This is the body of a tamping rammer's foot, between the leg's flange and a steel wear plate; 3,000 are made a year, and it meets mud, stones, frost and blows of up to 15 kN. From a datum O on the ground at mid-width, the leg's axis meets the ground 5 mm behind O and leans 13° forward; 64 mm up it sits a flange 163 mm wide and 157 mm long, with a 128 mm round cover 8 mm thick below it and four M12 bolts at ±66 and ±63 mm, each pulling 23 kN. The plate is 6 mm thick and 280 mm wide, flat from 135 mm ahead of O to 104 mm behind, then turned up 35° for 60 mm and 45° for 22 mm, with 10 mm high raised seats round the bolts and M8 screws at ±116 mm (66 ahead, 86 behind) and at 0 and ±116 mm, 38 mm up the toe.

The shape has to fill a wedge between a level plate and a seat tilted by 13°, stay light and survive knocks in frost. I mould it in HDPE, which is tough in the cold and indifferent to mud.

It is cored from below: a 4.5 mm skin with six main ribs each way, 3 mm thick at the open side and thicker upward for draft. The deck rises from 32 mm at the heel to about 60 mm at the toe. The sloping seat is recessed for the round cover, and the underside clears the plate's raised seats.

HDPE would creep under 23 kN, so it carries no preload. Holes of 20.5 mm and 14.5 mm take steel spacers round the bolts and screws, and the blows pass through the same steel. Wells at the sides and toe give the M8 nuts a floor square to their screws.

The part in FreeCAD (millimetres):

```python
"""Foot."""

import math
import FreeCAD as App
import Part
from FreeCAD import Vector

LEAN = 13
DRAFT = 1
LEG = App.Placement(Vector(0, 5, 0), Vector(1, 0, 0), LEAN)
FOOT_W, FOOT_WALL, DECK = 280, 4.5, 32
PLATE_T, PLATE_R = 6, 12
TOE, TOE_ANGLE, TOE_L = -135, 35, 60
HEEL, HEEL_ANGLE, HEEL_L = 104, 45, 22
SCREW_X, SIDE_SCREW, HEEL_SCREW, TOE_SCREW, WELL_FLOOR, WELL_D = 116, -66, 86, 38, 27, 25
RIBS_X, RIBS_Y = (-88, -46, -22, 22, 46, 88), (-120, -90, -36, -4, 28, HEEL_SCREW)
SEAT_Z = 64
BOLT_X, BOLT_Y = 66, 63
SPACER_D = 20
PLATE_SPACER_D = 14
BASE_D = 128
BASE_T = 8
DOWN = App.Placement(Vector(0, 0, 0), Vector(1, 0, 0), 180)
SIDES = (1, -1)
PLANES = {
    "XZ": App.Placement(Vector(0, 0, 0), Vector(1, 0, 0), 90),
    "YZ": App.Placement(Vector(0, 0, 0), Vector(1, 1, 1), 120),
}


def at(x, y, z=0):
    return App.Placement(Vector(x, y, z), App.Rotation())


def moved(shape, place):
    shape = shape.copy()
    shape.Placement = place * shape.Placement
    return shape


def sketch(corners, z=0):
    """A flat wire through corners (u, v) or (u, v, radius)."""
    points = [Vector(c[0], c[1], z) for c in corners]
    bends = []
    for k, (c, point) in enumerate(zip(corners, points)):
        if len(c) > 2:
            back = (points[k - 1] - point).normalize()
            ahead = (points[(k + 1) % len(points)] - point).normalize()
            half = back.getAngle(ahead) / 2
            run = c[2] / math.tan(half)
            middle = point + (back + ahead).normalize() * (c[2] / math.sin(half) - c[2])
            bends.append((point + back * run, middle, point + ahead * run))
        else:
            bends.append((point,))
    edges = []
    for k, bend in enumerate(bends):
        edges.append(Part.LineSegment(bends[k - 1][-1], bend[0]).toShape())
        if len(bend) > 1:
            edges.append(Part.Arc(*bend).toShape())
    return Part.Wire(edges)


def inset(corners, by):
    """The corners with every side moved inward."""
    count = len(corners)
    points = [Vector(c[0], c[1], 0) for c in corners]
    way = math.copysign(1, sum(points[k - 1].cross(points[k]).z for k in range(count)))
    normals = [Vector(0, 0, way).cross(points[(k + 1) % count] - points[k]).normalize() for k in range(count)]
    moved_corners = []
    for k, c in enumerate(corners):
        a, b = normals[k - 1], normals[k]
        turn = a.cross(b).z
        radius = [max(r - math.copysign(1, turn * way) * by, 1) for r in c[2:]]
        moved_corners.append((c[0] + by * (b.y - a.y) / turn, c[1] + by * (a.x - b.x) / turn, *radius))
    return moved_corners


def mirrored(half):
    return half + [(-c[0], *c[1:]) for c in reversed(half) if c[0]]


def panel(x, low, high, radius):
    return mirrored([(x, low, radius), (x, high, radius)])


def lofted(*wires):
    return Part.makeLoft(list(wires), True, True)


def extruded(corners, plane, reach):
    """Corners on a named plane, extruded by reach to each side of it."""
    solid = Part.Face(sketch(corners, -reach)).extrude(Vector(0, 0, 2 * reach))
    return moved(solid, PLANES[plane])


def pin(d, start, end, draft=0):
    height = abs(end - start)
    base, way = Vector(0, 0, start), Vector(0, 0, math.copysign(1, end - start))
    if not draft:
        return Part.makeCylinder(d / 2, height, base, way)
    return Part.makeCone(d / 2, d / 2 - height * math.tan(math.radians(draft)), height, base, way)


def each(places, shape):
    return [moved(shape, place) for place in places]


BOLTS = [(x, y) for y in (-BOLT_Y, BOLT_Y) for x in (BOLT_X, -BOLT_X)]
BOLT_HEADS = [
    LEG * at(x, y, (3.5 - y * math.sin(math.radians(LEAN))) / math.cos(math.radians(LEAN))) * DOWN
    for x, y in BOLTS
]
TOE_HEADS = [
    App.Placement(Vector(x, TOE, 0), Vector(1, 0, 0), -TOE_ANGLE) * at(0, -TOE_SCREW) * DOWN
    for x in (SCREW_X, 0, -SCREW_X)
]
SIDE_HEADS, HEEL_HEADS = ([at(s * SCREW_X, y) * DOWN for s in SIDES] for y in (SIDE_SCREW, HEEL_SCREW))


def sole(lift, past=0, ease=0):
    """The line of the plate from toe to heel, lift above its underside; ease widens its bends."""
    toe = App.Rotation(Vector(0, 0, 1), -TOE_ANGLE).multVec(Vector(-TOE_L - past, lift, 0))
    heel = App.Rotation(Vector(0, 0, 1), HEEL_ANGLE).multVec(Vector(HEEL_L + past, lift, 0))
    radius = PLATE_R + PLATE_T - lift + ease
    toe_knee, heel_knee = (lift * math.tan(math.radians(angle / 2)) for angle in (TOE_ANGLE, HEEL_ANGLE))
    return [
        (TOE + toe.x, toe.y),
        (TOE + toe_knee, lift, radius),
        (HEEL - heel_knee, lift, radius),
        (HEEL + heel.x, heel.y),
    ]


def foot_form(wall):
    """The foot's outside, or the room under a skin of that thickness; both reach below the sole."""
    nose, heel = sole(PLATE_T)[0], sole(PLATE_T)[-1]
    side = [(nose[0] - 1, -10), (heel[0] + 0.5, -10), (heel[0] - 0.5, DECK, 7), (-21, DECK, 100), (nose[0] + 0.5, 60, 12)]
    front = mirrored([(FOOT_W / 2 - wall + 0.2, -10), (FOOT_W / 2 - wall - 1, 70)])
    seat = LEG * at(0, 0, SEAT_Z - wall)
    toe_seats = [head * at(0, 0, wall - WELL_FLOOR) for head in TOE_HEADS]
    form = extruded(inset(side, wall), "YZ", FOOT_W).common(extruded(front, "XZ", 300))
    form = form.fuse(lofted(
        sketch(inset(panel(108, -50, 110, 60), wall / 3), DECK - 1 - wall),
        sketch(inset(panel(84, -40, 84, 36), wall / 3), DECK + 8 - wall),
    ))
    form = form.fuse(lofted(
        sketch(inset(panel(91, -92, 88, 30), wall), 20),
        moved(sketch(inset(panel(85, -80, 80, 22), wall)), seat),
    ))
    form = form.cut(moved(pin(BASE_D + 3 + 1.6 * wall, -BASE_T, 5, -17), seat))  # takes the bottom cover
    wells = [at(s * SCREW_X, SIDE_SCREW) for s in SIDES]
    form = form.cut(each(wells, pin(WELL_D + 1.5 * wall, WELL_FLOOR - wall, 60, -3)))
    r = WELL_D / 2 + 0.7 * wall
    for place in toe_seats:
        form = form.cut(lofted(
            moved(sketch(panel(r, r, -r, r - 1)), place),
            moved(sketch(panel(r + 2, -r, r + 20, r), 24), App.Placement(place.Base, App.Rotation())),
        ))
    return form


rib = [(-1.5, 0), (1.5, 0), (2.3, 85), (-2.3, 85)]
toe_ribs = [
    at(x + s * 9.5, (RIBS_Y[0] - 200) / 2)
    for x in (SCREW_X, 0, -SCREW_X)
    for s in SIDES
]
pockets = foot_form(FOOT_WALL)
pockets = pockets.cut(each([at(x, 0) for x in RIBS_X], extruded(rib, "XZ", 200)))
pockets = pockets.cut(each([at(0, y) for y in RIBS_Y], extruded(rib, "YZ", 150)))
pockets = pockets.cut(each(toe_ribs, extruded(rib, "XZ", (RIBS_Y[0] + 200) / 2)))
pockets = pockets.cut(each(SIDE_HEADS + HEEL_HEADS, pin(19.5, 0, -DECK, -DRAFT)))

foot = foot_form(0)
foot = foot.cut(pockets)
foot = foot.cut(extruded(sole(PLATE_T, 20, 4) + [(200, -40), (-250, -40)], "YZ", FOOT_W))
dimple = Part.makeCone(28.5, 8, 21, Vector(0, 0, 5), Vector(0, 0, -1))
foot = foot.cut(each(BOLT_HEADS, dimple))  # clears the dimples
foot = foot.cut(each(BOLT_HEADS, pin(SPACER_D + 0.5, 0, -110)))
foot = foot.cut(each(TOE_HEADS + SIDE_HEADS + HEEL_HEADS, pin(PLATE_SPACER_D + 0.5, 0, -40)))

result = foot.removeSplitter()
Part.show(result)
```
